Design the push rod of an electric press cylinder. It joins the slider inside to the tool's screwed tip outside, and must be hollow enough to swallow the ball screw.

All lengths run from the slider's front face. The slider has an M28 x 1 thread 13 mm deep. The tip's shoulder seats at 125 mm; behind it is an M20 x 1.5 stud, 24 mm long. The ball screw, 12 mm in diameter, reaches 47 mm past the datum with the rod drawn in. A greased polymer bush for a 30 h9 rod, 20 mm long, starts at 87.5 mm in that position, with a rubber wiper in front of it. The rod slides 50 mm forward through both.

The push is 1,400 N at most. The machine makes about 400 strokes a shift. One rod is needed.

The outside has to slide in a bush and the inside has to clear a screw, while the load is small. Aluminium 6061 is enough, if its surface is hard. The rod is turned on a centre and hard anodised 25 µm thick. About half of that grows outward, so it is turned to 29.97 mm and ends at 30 h9.

One 18.5 mm drill goes right through. That is the tapping size for the tip's M20 x 1.5 thread, cut 28 mm deep, and it leaves 3.25 mm all round the ball screw.

The rear end has an M28 x 1 thread, 9 mm long, and a shoulder that seats on the slider. The push enters through that shoulder, a ring from 28 to 30 mm: 1,400 N / 90 mm² = 16 MPa. The body is 125 mm long, 134 with its thread.

CAD program (build123d, mm):

```python
"""Press rod."""

from dataclasses import dataclass
from build123d import *

LEAD_IN = 0.5
THREAD_SPARE = 4
DOWN = (0, 0, -1)


def corners(a, b, centre=(0, 0)):
    """Four places, a by b apart."""
    return [(centre[0] + i * a / 2, centre[1] + j * b / 2) for i in (-1, 1) for j in (-1, 1)]


STROKE = 50


@dataclass(frozen=True)
class Frame:
    """One size of cylinder. x runs along the rod from the rear of the body, z away from the mounting face."""

    name: str
    number: int
    half: float  # half the body's width
    below: float  # rod axis to mounting face
    above: float
    walls: tuple  # of the frame cover: side and top
    length: float
    nose: float
    setback: float  # of the nose from the mounting face, to clear the bracket and the column top's cut edge
    case: float  # depth of the belt case
    notch: tuple  # its screw notches: y, width, floor
    motor_y: float
    cover_half: float
    cover_top: float
    cover: tuple  # where the motor cover starts and ends
    tube: tuple  # its box tube, a stock size
    motor: float
    brake: float
    lead: float
    spare: float  # from the end of the stroke to the nose, on which the slider lands
    give: float  # the front bumper stands so far out of the nose
    rod_end: float
    stud: tuple  # rod tip: thread and length
    ports: tuple  # grease ports
    flange: tuple  # M6 holes in the nose: across, high, middle

    @property
    def side(self):
        return 1 if self.motor_y > 0 else -1

    @property
    def cover_mid(self):
        return (self.cover_top - self.below) / 2

    @property
    def ties(self):
        """The tie rods, about the motor's axis. They lie in the corners of the motor cover and centre it."""
        return corners(self.tube[0] - 2 * TIE_INSET, self.tube[1] - 2 * TIE_INSET, (0, self.cover_mid))

    @property
    def tie_end(self):
        return self.cover[1] + CAP_SEAT + TIE_OUT

    @property
    def front(self):
        """The face of the nose's boss, from the end of the body."""
        return self.nose + NOSE_BOSSES[-1][1]

    @property
    def tongue_x(self):
        return SLIDER_X + SLIDER_L + STROKE + self.spare

    @property
    def bumper_x(self):
        return self.tongue_x - self.give


PRESS = Frame("Press", 2, half=43, below=49, above=42, walls=(5, 5), length=190, nose=26, setback=1, case=46, notch=(19.5, 15, 10), motor_y=-88.5, cover_half=44.5,
              cover_top=34, cover=(31, 138), tube=(88.9, 82.55), motor=76, brake=28, lead=4, spare=4, give=2, rod_end=230, stud=(16, 39), ports=(76, 127), flange=(70, 74, -3.5))
ROD_D = 30
NOSE_BOSSES = [(58, 1.5), (44, 4)]  # diameter and height
CAP_SEAT = 14
SLIDER_X = 81
SLIDER_L = 24
ROD_THREAD = (28, 9)
TIP_THREAD = (20, 24)
ROD_BORE = 18.5
ROD_FIT = ROD_D - 0.03  # as turned; hard anodising brings it to the bush's 30 h9
TIE_INSET = 4.15
TIE_OUT = 5


def outline(points, mode=Mode.ADD):
    """A polygon in the open sketch; a corner's third number is its radius."""
    with BuildSketch(mode=Mode.PRIVATE) as shape:
        Polygon(*[p[:2] for p in points], align=None)
        for p in points:
            if len(p) > 2:
                fillet(shape.vertices().sort_by_distance((*p[:2], 0))[0], p[2])
    add(shape.sketch, mode=mode)


def holes(mouths, way, d, depth, lead_in=0):
    """Holes drilled along way from these mouths."""
    start = (Align.CENTER, Align.CENTER, Align.MIN)
    with Locations(*[Plane(mouth, z_dir=way) for mouth in mouths]):
        Cylinder(d / 2, depth, align=start, mode=Mode.SUBTRACT)
        if lead_in:
            Cone(d / 2 + lead_in, d / 2, lead_in, align=start, mode=Mode.SUBTRACT)


def turned(points, mode=Mode.ADD):
    """Revolves (radius, z) corners about z."""
    with BuildSketch(Plane.XZ, mode=Mode.PRIVATE) as section:
        outline(points)
    revolve(section.sketch, Axis.Z, mode=mode)


def stud(d, length, pitch):
    """A thread's corners from its shoulder at z = 0 outward: relief, thread and lead-in."""
    root = d / 2 - 0.8 * pitch
    return [(root, 0), (root, 2 * pitch), (d / 2, 2 * pitch), (d / 2, length - pitch), (d / 2 - pitch, length)]


c = PRESS

length, r = c.rod_end - SLIDER_X - SLIDER_L, ROD_FIT / 2
with BuildPart() as part:
    turned([(0, -ROD_THREAD[1]), *[(a, -z) for a, z in reversed(stud(*ROD_THREAD, 1))], (r, 0), (r, length - LEAD_IN), (r - LEAD_IN, length), (0, length)])
    holes([(0, 0, length)], DOWN, ROD_BORE, length + ROD_THREAD[1])
    holes([(0, 0, length)], DOWN, TIP_THREAD[0], TIP_THREAD[1] + THREAD_SPARE)

result = part.part
```
